- Threaded core of a plastic twin spray nozzle; the plastic is moulded round it.
- Datum: upper face, z = 0.
- From above, an anti-drip valve screws in with a male M14 x 1 thread, 10 mm long, and seals on the face.
- The plastic body is 22 mm outside. Its two branches meet at z = −18, where their bores take over the liquid.
- About 1.1 L/min passes. Pressure reaches 5 bar if a tip blocks, which pulls with about 77 N.
- The valve is screwed in and out at service, so the core must neither turn nor pull out.
- Pesticide, fertiliser and rinse water.
- Each craft has four: 1,200 a year.

A thread in plastic would wear with repeated service, so the thread is in stainless 303, which also stands the liquid if it is rinsed out daily. It is a plain bar job: drilled, tapped, grooved, knurled and faced.

The piece is 17 mm across and 18 mm long. That leaves 1.5 mm of steel outside the M14 thread and 2.5 mm of plastic round the steel. The thread runs 12 mm deep for a 10 mm stud, so the valve seats on the face before it bottoms. Below it the bore steps to 8 mm and meets the branches at the foot.

Plastic fills a groove 1.5 mm wide and 1 mm deep near the foot. Its shoulder has 50 mm², so 77 N presses with only 1.5 MPa. A smooth cylinder could turn in the plastic when the valve is screwed in or out, so the outside has a straight knurl, which the plastic fills: 66 teeth at 0.8 mm pitch, 0.4 mm deep and 17 mm over the crests, from z = −2 to the groove. At its roots 1.1 mm of steel stays outside the thread.

The model, in CadQuery:

```python
"""Twin insert."""

import cadquery as cq

STALK_D = 14
STALK_CUT = 12
TWIN_FORK = 18
INSERT_D = 17
KNURL_TEETH, KNURL_DEPTH, KNURL_Z = 66, 0.4, -2  # it starts at KNURL_Z and runs out into the groove

# The section's outside and its bore as (radius, z), both from the top down
OUTSIDE = [
    (INSERT_D / 2, 0),
    (INSERT_D / 2, 3 - TWIN_FORK),
    (INSERT_D / 2 - 1, 3 - TWIN_FORK),
    (INSERT_D / 2 - 1, 1.5 - TWIN_FORK),
    (INSERT_D / 2, 1.5 - TWIN_FORK),
    (INSERT_D / 2, -TWIN_FORK),
]
INSIDE = [
    (STALK_D / 2, 0),
    (STALK_D / 2, -STALK_CUT),
    (6.5, -STALK_CUT),
    (6.5, -STALK_CUT - 2),
    (4, -STALK_CUT - 2),
    (4, -TWIN_FORK),
]


def make_twin_insert():
    core = (
        cq.Workplane("XZ")
        .polyline(OUTSIDE + INSIDE[::-1])
        .close()
        .revolve(360, (0, 0, 0), (0, 1, 0))
    )
    flutes = (  # the knurl's 90 degree flutes
        cq.Workplane("XY", origin=(0, 0, KNURL_Z))
        .polarArray(INSERT_D / 2, 0, 360, KNURL_TEETH)
        .polygon(4, 2 * KNURL_DEPTH)
        .extrude(2 - TWIN_FORK - KNURL_Z)
    )
    return core.cut(flutes)


result = make_twin_insert()
```
